- In a barking toy, this lever turns the motion of an eccentric into a 2 mm pull on a wire, 2.2 times a second.
- Datum: axis of a plastic stud, 3.2 mm at its root and 3.0 at its tip; x rearward, y up; depths outward from the gearbox wall that carries the stud; mm.
- Eccentric: 20 across, throw 1.2, on a shaft at (18.3, -10.7), depths 0.3 to 2.5.
- Wire: 1.4 thick, hooked in from outside near (-17.6, -3.7). It leads up and slightly forward, at depth 6.8, and is pulled downward.
- Another arm swings over stud and eccentric from depth 2.7 outward.
- Wire pull about 4 N. If the linkage jams, the eccentric pushes with up to 50 N.
- Greased; 100,000 a year.

The eccentric stands 21.3 mm from the stud and swings a fork by 3.2 degrees each way. An arm of 18 mm turns that into the 2 mm pull. PA6 is tough and slides well on greased plastic; one moulding forms hub, fork and arm.

The body is 2.2 mm thick, between the gearbox and the arm outside it. Only the wire's eye rises further, to depth 4.9, to support the hook. Its bore is 1.55 mm.

The fork is 20.3 mm wide. Only the upper prong pulls the wire, so it alone is 4.5 mm thick and braced back to the hub; the lower one has 3 mm.

The jam decides the strength. About 50 N acts 2.7 mm out on the upper prong. A 3 mm prong would be 3.45 mm deep 5.7 mm nearer the hub, and reach some 65 MPa there. An arm 7 mm wide would also reach about 65 MPa at the hub's 3.3 mm bore. Moist PA6 yields at about 45 MPa, so both would be some 20 MPa over, and might bend in a jam. The upper prong is therefore 4.5 mm thick, which makes it 4.95 mm deep at that place, and hub and arm are 10 mm wide. That brings them to about 32 and 30 MPa; a jam still needs a test.

CAD program (CadQuery, mm):

```python
"""Bark rocker. Its fork straddles the eccentric, and its other end pulls the wire. The upper prong does the work, and is braced from the hub.
The origin lies on the stud's axis, 13.5 inside the gearbox wall: z is the depth from that wall plus 13.5."""

import math
import cadquery as cq

WALL = 1.5
RIB_DRAFT = 0.6
LEAD = 0.3  # lead-in of bores and pins
PLAY = 0.2  # running fit between mouldings
MODULE = 0.5
MESH_GAP = 0.1
PINION_TEETH = 10
IDLER_TEETH = 14
BRANCH_TEETH = 26
WALK_TEETH = 30
BARK_TEETH = 24
SWING = 50
BRANCH_REACH = 14
BOX_PEG_D = 3
CRANK = cq.Vector(-24, 46)
ROCKER = cq.Vector(1, 59)
ROCKER_ARM, ROCKER_ARM_ANGLE, ROCKER_EYE_D, ROCKER_PRONG, PIVOT_HUB_D = 18, 192, 4.3, 3, 10
ROCKER_UPPER_PRONG = 4.5  # thicker than the lower one, to stand a jam
WIRE_D = 1.4
BARK_CRANK_W = (13.8, 16, 18.4)
ECCENTRIC_D, ECCENTRIC_THROW = 20, 1.2


def polar(radius, angle):
    return cq.Vector(radius * math.cos(math.radians(angle)), radius * math.sin(math.radians(angle)))


def heading(start, end):
    return math.degrees(math.atan2(end.y - start.y, end.x - start.x))


def corner(a, b, opposite):
    """The angle of a triangle between its sides a and b."""
    return math.degrees(math.acos((a * a + b * b - opposite * opposite) / (2 * a * b)))


def spacing(teeth, mate):
    return MODULE * (teeth + mate) / 2 + MESH_GAP


def slope(angle):
    return math.tan(math.radians(angle))


ARM_L = spacing(PINION_TEETH, IDLER_TEETH)
BRANCH_SPREAD = SWING / 2 + corner(ARM_L, BRANCH_REACH, spacing(IDLER_TEETH, BRANCH_TEETH))
WALK_BRANCH = CRANK + polar(spacing(PINION_TEETH, WALK_TEETH), 20)
SECOND = WALK_BRANCH - polar(BRANCH_REACH, 270 - BRANCH_SPREAD)
BARK_BRANCH = SECOND + polar(BRANCH_REACH, 270 + BRANCH_SPREAD)
BARK = BARK_BRANCH + polar(spacing(PINION_TEETH, BARK_TEETH), -8)
FORK_ANGLE = heading(ROCKER, BARK) - math.degrees(math.asin(ECCENTRIC_THROW / (BARK - ROCKER).Length))  # drawn with the fork at its lowest and the wire let up


def turned(*points):
    """A body of revolution about z through points (radius, z)."""
    return cq.Workplane("XZ").polyline(points).close().revolve(360, (0, 0, 0), (0, 1, 0))


def peg(d, root, tip, draft=RIB_DRAFT):
    """A round peg: d across at its tip, thicker toward its root."""
    return turned((0, root), (d / 2 + abs(tip - root) * slope(draft), root), (d / 2, tip), (0, tip))


def bore(d, mouth, end):
    """The room of a hole with a lead-in at its mouth."""
    way = math.copysign(1, end - mouth)
    return turned((0, mouth), (d / 2 + LEAD, mouth), (d / 2, mouth + way * LEAD), (d / 2, end), (0, end))


(start, face, end), eye = BARK_CRANK_W, polar(ROCKER_ARM, ROCKER_ARM_ANGLE)
thickness = face - start
reach, gap = (BARK - ROCKER).Length, ECCENTRIC_D + LEAD
root, tip, back = reach - ECCENTRIC_THROW - LEAD, reach + ECCENTRIC_THROW + WALL, gap / 2 + ROCKER_UPPER_PRONG

base = cq.Workplane("XY", origin=(0, 0, start))
brace = (
    base.polyline([(0, PIVOT_HUB_D / 2), (0, -PIVOT_HUB_D / 2), (root, -gap / 2), (root + gap / 2, back), (root - gap / 2, back)])
    .close()
    .extrude(thickness)
    .edges("|Z")
    .edges(cq.selectors.NearestToPointSelector((root - gap / 2, back, (start + face) / 2)))
    .fillet(PIVOT_HUB_D)
)
prongs = base.center(root + gap / 2, 0).slot2D(2 * (gap + ROCKER_PRONG), gap + 2 * ROCKER_PRONG).extrude(thickness)
mouth = base.center(root + gap / 2, 0).slot2D(2 * gap, gap).extrude(thickness)
low = -gap / 2 - ROCKER_PRONG - PLAY
limits = (
    cq.Workplane("XY", origin=(0, low, start))
    .box(tip, back + PLAY - low, thickness, centered=False)
    .edges("|Z and >X")
    .fillet(ROCKER_PRONG - PLAY)
)
fork = brace.union(prongs).cut(mouth).intersect(limits).rotate((0, 0, 0), (0, 0, 1), FORK_ANGLE)

arm = (
    base.center(eye.x / 2, eye.y / 2)
    .slot2D(ROCKER_ARM + PIVOT_HUB_D, PIVOT_HUB_D, ROCKER_ARM_ANGLE)
    .extrude(thickness)
)

result = (
    fork.union(arm)
    .cut(bore(BOX_PEG_D + LEAD, start, face))
    .union(peg(ROCKER_EYE_D, face, end).translate(eye))
    .cut(bore(WIRE_D + 0.15, end, start).translate(eye))
)
```
